Hold a small camera firmly inside a quadcopter's closed pod; assembly is from below. Datum: the midpoint between two downward-facing bosses, level with their faces, in mm. The bosses stand 8 to each side, with pilots for 1.4 mm screws. The same screws carry a circuit board whose top face is 1.2 below the datum and whose front edge is 3.4 ahead of it.

The lens front is 13.9 ahead and 7.9 up, looking forward and 30° upward. Behind it along the axis come a 9 mm square holder, from 7 to 10.4, and an 11 mm square sensor board, to 11.2, with parts on the middle 8 mm of its back. Two fixed ribs in the pod, 4 either side of centre, already catch the holder's upper front edge.

A finger may push the lens inward with 10 N. The pod's wall is 10.2 from the centre line beside the bosses. Sizes of bought cameras scatter slightly. We need 60,000 a year.

The pod's ribs hold the camera's upper front edge, so the mount has to push from below and behind. It is a PA6 moulding: a 1.2 mm plate that fills the space between bosses and board, with everything else standing on it so that a plain two-plate tool will do.

A seat sloped at 30° lifts the holder, and two stops lean against the sensor board. Both are set 0.15 mm too high, so the screws draw the camera tight in spite of scatter. Two cheeks, 8.9 mm apart, centre the 9 mm holder.

The stops begin 4.4 mm from the centre line, on the bare edges of the sensor board. Each is 1.1 mm thick and tapers from 4.2 mm deep at the root to 0.9 mm at the top. At worst 5 N acts on the tip, 4.3 N of it sideways. The stress peaks 1.5 mm lower: 6.5 N mm on 0.52 mm³, or about 13 MPa. The plate is open between seat and stops, because the sensor board's lower edge dips below it.

CAD program (FreeCAD, mm):

```python
"""Camera mount. Forward is -y and up is +z; the datum midway between the bosses' faces lies at (0, -1, 28.4)."""

import FreeCAD as App
import Part
from FreeCAD import Vector
import math

ARM = 23.5
DRAFT = 1
LENS_TILT = 30
LENS_AT = (0, -14.9, 36.3)
BOSS_AT = (8, -1)
BOSS_Z = 28.4
SCREW_HOLE = 1.7
CAMERA_DEPTHS = (5.7, 7, 10.4, 11.2, 11.9)  # barrel, holder, sensor board, its back, its parts
CAMERA_BOARD = 11
HOLDER = 9  # square
CAMERA_NIP = 0.15  # the mount's seat is sprung this far
CHEEK_NIP = 0.05  # and each of its cheeks
MOUNT_T = 0.9
MOUNT_FRONT = (6.4, -12)
SEAT_L = 2.2
CHEEK_H = 3.4
STOP_X = 4.4
STOP_UP = 3.5  # above the lens's axis
EAR_T = 1.2
EAR_Z = BOSS_Z - EAR_T
EAR_R = 1.9
LENS = App.Placement(Vector(*LENS_AT), App.Rotation(Vector(1, 0, 0), 90 - LENS_TILT))


def lean(height, angle=DRAFT):
    return height * math.tan(math.radians(angle))


def on_camera(up, depth, lift=0):
    """The y and z of a point above the lens's axis and behind its front."""
    at = LENS.multVec(Vector(0, up, -depth))
    return at.y, at.z + lift


def prism(points, along):
    """A polygon's face, extruded."""
    return Part.Face(Part.makePolygon(points + points[:1])).extrude(along)


def make_camera_mount():
    """A V of a seat and two back stops, which presses the camera's square holder into the pod's ribs; two cheeks centre it."""
    (x, y), cheek, window = BOSS_AT, HOLDER / 2 - CHEEK_NIP, CAMERA_BOARD / 2 + 0.3
    toe, heel = (on_camera(-HOLDER / 2, CAMERA_DEPTHS[1] + along, CAMERA_NIP) for along in (0, SEAT_L))
    top = on_camera(STOP_UP, CAMERA_DEPTHS[3], CAMERA_NIP)
    foot, back = top[0] - lean(top[1] - BOSS_Z, LENS_TILT), top[0] + MOUNT_T
    front = MOUNT_FRONT[1]

    side = [(foot, BOSS_Z), (back + lean(top[1] - BOSS_Z), BOSS_Z), (back, top[1]), top]
    stop = prism([Vector(0, *p) for p in side], Vector(x, 0, 0))
    stop_end = STOP_X + MOUNT_T + 0.2
    taper = [(STOP_X, BOSS_Z), (stop_end, BOSS_Z),
             (stop_end - lean(HOLDER), BOSS_Z + HOLDER), (STOP_X + lean(HOLDER), BOSS_Z + HOLDER)]
    stop = stop.common(prism([Vector(px, 0, pz) for px, pz in taper], Vector(0, -ARM, 0)))

    outline = [(cheek, front), MOUNT_FRONT, (x + EAR_R, y - EAR_R), (x + EAR_R, y + EAR_R), (window, y + EAR_R),
               (STOP_X, back + 0.3), (STOP_X, foot), (window, foot), (window, heel[0]), (cheek, heel[0])]
    plate = prism([Vector(px, py, EAR_Z) for px, py in outline], Vector(0, 0, EAR_T))
    corners = [e for e in plate.Edges
               if abs(e.CenterOfMass.y - (y + EAR_R)) < 1e-4 and abs(e.CenterOfMass.z - (EAR_Z + EAR_T / 2)) < 1e-4]
    plate = plate.makeFillet(EAR_R - 0.3, corners)
    plate = plate.cut(Part.makeCylinder(SCREW_HOLE / 2, EAR_T + 2, Vector(x, y, EAR_Z - 1)))

    cheek_top = EAR_Z + CHEEK_H
    section = [(cheek, EAR_Z), (cheek + MOUNT_T, EAR_Z), (cheek + MOUNT_T, cheek_top),
               (cheek + 0.3, cheek_top), (cheek, cheek_top - 0.3)]
    wall = prism([Vector(px, front, pz) for px, pz in section], Vector(0, heel[0] - front, 0))

    seat_side = [(front, EAR_Z), (heel[0], EAR_Z), heel, toe, (front, toe[1])]
    seat = prism([Vector(-cheek, *p) for p in seat_side], Vector(2 * cheek, 0, 0))

    half = plate.multiFuse([wall, stop])
    return seat.multiFuse([half, half.mirror(Vector(0, 0, 0), Vector(1, 0, 0))]).removeSplitter()


result = make_camera_mount()
Part.show(result)
```
